Design the frame round a toy robot's face; it holds the lens and covers the front rim of two body shells that close from left and right. The datum is the middle of the face in the rim's plane, z forward. The rim is a rounded oval of 80.6 x 106.8 mm. The lens, 73.1 mm wide, has tabs 21 mm wide that reach y = ±51.2 and z = 5.55; the lower tab carries a gate mark. A light mask is glued in behind the lens and shuts it in; its tabs are 21.25 mm wide and reach y = ±51.3, and the lower one carries a gate mark too. On each side the shells have two lugs, 6 mm high and 2 mm thick, at y = ±13 and z = -1.9, which reach inward from x = 38.3 to 31.5. Wheels of 66 mm turn about a line at y = -52.5, z = -29, outside x = ±31.5. A child may pull the frame forward with 90 N. We need 100,000 a year.

Since the shells close sideways, their lugs can lock the frame without screws or clips. Four straps reach 6.5 mm back, each with a window of 6.3 x 2.3 mm that a lug enters.

If the 90 N pull evenly, each strap carries 22.5 N. The strip behind its window is 1 mm thick and 3.5 mm high over 6.3 mm, so it bends with about 9 MPa.

A child grips the frame by its edge, though. Pulled at the top, it tips about its lower edge, 107 mm away; the straps stand 66 and 40 mm from there, so each upper one carries 90 x 107 x 66 / (2 x (66² + 40²)) = 53 N. That is about 20 MPa, and ABS yields at about 45. This pull sets the straps' length: if they reached only 4.8 mm back, the strip would be 1.8 mm high and bend with 77 MPa. The windows have sharp corners, which raise the stress, so the pull needs a test.

The frame is moulded ABS, 7 mm deep and about 3.5 mm wide at its back, with a 1.9 mm radius on the outer front edge. Its opening clears the lens by about 0.2 mm at the sides. Pockets 21.5 mm wide take the lens's tabs from behind and stop them under a lip of up to 1.4 mm; the lower pocket is deepened for the gate marks of lens and mask. Two cuts of 34 mm radius clear the wheels by 1 mm. In the mould, a slide on each side forms the strap windows.

The model, in FreeCAD:

```python
"""Bezel."""

import math
import FreeCAD as App
import Part
from FreeCAD import Vector

WALL = 2.0
DRAFT = 1.0
RIB_DRAFT = 0.6
SHUT_OFF = 3.5  # the lean of an edge at which the halves of a mould shut on each other
FACE_Z, SEAM_Y = 52.5, -29
HEAD = [(SEAM_Y - 1, 40.3, 53.4, 4.1), (-19, 40.3, 53, 4), (-9, 40.3, 52.4, 3.9), (1, 40.3, 51.5, 3.9), (11, 40.3, 50.2, 3.8),
        (21, 40.1, 48.2, 3.8), (30, 39.4, 45.6, 3.8), (38, 37.3, 42, 3.7), (45, 33.5, 37.6, 3.6),
        (50.5, 28, 32.4, 3.4), (54.5, 21.5, 26, 3.2), (57, 15, 18.5, 2.9), (58.4, 8.5, 10.5, 2.6), (59, 2.5, 2, 2.4)]
BELLY_X = 29.5
ARCH_R = 34
BEZEL_DEPTH, BEZEL_RIM, BEZEL_TAPER = 7, 3.5, 0.9
TAB_WIDTH = 21
TAB_FRONT = 5.55
TAB_END = 51.2
STRAP_OFF, STRAP_WIDTH, STRAP_X, STRAP_LENGTH = 13, 10, (36.9, 38), 6.5  # the bezel's four straps; 3.5 of their length lies behind the windows
LENS_GATE, GATE_RELIEF = 10, 0.85  # the width of the gate on the lens's lower tab, and the bezel's relief for it
LUG_BEHIND = 1.9
LUG_SIZE = (2, 6)


def slope(angle):
    return math.tan(math.radians(angle))


def squircle(angle, power):
    """A point of the unit superellipse."""
    c, s = math.cos(math.radians(angle)), math.sin(math.radians(angle))
    size = (abs(c) ** power + abs(s) ** power) ** (1 / power)
    return c / size, s / size


def face_outline(z, inset):
    """The outline of the face, less an even rim."""
    wide, high, power = HEAD[0][1:]
    points = []
    for angle in range(-90, 270, 10):
        c, s = squircle(angle, power)
        way = Vector(math.copysign(abs(c) ** (power - 1), c) / wide, math.copysign(abs(s) ** (power - 1), s) / high, 0).normalize()
        points.append(Vector(wide * c - way.x * inset, high * s - way.y * inset, z))
    curve = Part.BSplineCurve()
    curve.interpolate(Points=points, PeriodicFlag=True)
    return Part.Wire(curve.toShape())


def top_edges(shape):
    """The edges of the bezel's top face, from the shortest to the longest."""
    edges = [e for e in shape.Edges if abs(e.CenterOfMass.z - BEZEL_DEPTH) < 0.001]
    return sorted(edges, key=lambda e: e.Length)


def rectangle(x, y, width, length, z):
    """A rectangle about (x, y)."""
    w, h = width / 2, length / 2
    return Part.makePolygon([Vector(x - w, y - h, z), Vector(x + w, y - h, z), Vector(x + w, y + h, z),
                             Vector(x - w, y + h, z), Vector(x - w, y - h, z)])


def drafted_block(x, y, width, length, z, height, draft):
    """A block on a rectangle about (x, y), which narrows upward by the draft."""
    less = 2 * height * slope(draft)
    return Part.makeLoft([rectangle(x, y, width, length, z),
                          rectangle(x, y, width - less, length - less, z + height)], True, True)


def wheel_clearance():
    """Both wheel wells, as the face meets them; their ends lean, so that the mould shuts on them."""
    start, end = BELLY_X - WALL, 60
    radius = ARCH_R - WALL * slope(RIB_DRAFT)
    well = Part.makeCone(radius, radius + (end - start) * slope(RIB_DRAFT), end - start,
                         Vector(start, -FACE_Z, SEAM_Y), Vector(1, 0, 0))
    low, high, y = -1, BEZEL_DEPTH + 1, -FACE_Z - 40
    profile = Part.makePolygon([Vector(BELLY_X + low * slope(SHUT_OFF), y, low), Vector(end + 1, y, low),
                                Vector(end + 1, y, high), Vector(BELLY_X + high * slope(SHUT_OFF), y, high),
                                Vector(BELLY_X + low * slope(SHUT_OFF), y, low)])
    well = well.common(Part.Face(profile).extrude(Vector(0, 80, 0)))
    return [well, well.mirror(Vector(0, 0, 0), Vector(1, 0, 0))]


def strap_windows(side, reach=40):
    x, size = STRAP_X[0] - 0.5, (LUG_SIZE[1] + 0.3, LUG_SIZE[0] + 0.3)
    return [Part.makeBox(reach - x, size[0], size[1],
                         Vector(x if side > 0 else -reach, way * STRAP_OFF - size[0] / 2, 0.05 - LUG_BEHIND - size[1] / 2))
            for way in (-1, 1)]


bezel = Part.makeLoft([face_outline(0, 0), face_outline(BEZEL_DEPTH, BEZEL_TAPER)], True)
bezel = bezel.cut(Part.makeLoft([face_outline(-1, BEZEL_RIM - 0.05), face_outline(BEZEL_DEPTH + 1, BEZEL_RIM + 0.1)], True))
bezel = bezel.makeFillet(1.9, [top_edges(bezel)[-1]])
bezel = bezel.makeFillet(0.7, [top_edges(bezel)[0]])
bezel = bezel.cut(wheel_clearance())

# pockets for the lens's tabs
bezel = bezel.cut(drafted_block(0, 0, TAB_WIDTH + 0.5, 2 * TAB_END + 0.5, 0, TAB_FRONT + 0.05, DRAFT))
# leaves 0.5 for the gates' vestiges on the lower tabs of lens and mask
relief = TAB_END + GATE_RELIEF
bezel = bezel.cut(drafted_block(0, -relief / 2, LENS_GATE + 2, relief, 0, TAB_FRONT + 0.05, 3 * DRAFT))

straps = [drafted_block(side * sum(STRAP_X) / 2, way * STRAP_OFF, STRAP_X[1] - STRAP_X[0] - 0.1, STRAP_WIDTH,
                        -STRAP_LENGTH, STRAP_LENGTH, -RIB_DRAFT)
          for side in (-1, 1) for way in (-1, 1)]
bezel = bezel.multiFuse(straps).removeSplitter()
bezel = bezel.cut(strap_windows(1) + strap_windows(-1))

result = bezel
Part.show(result)
```
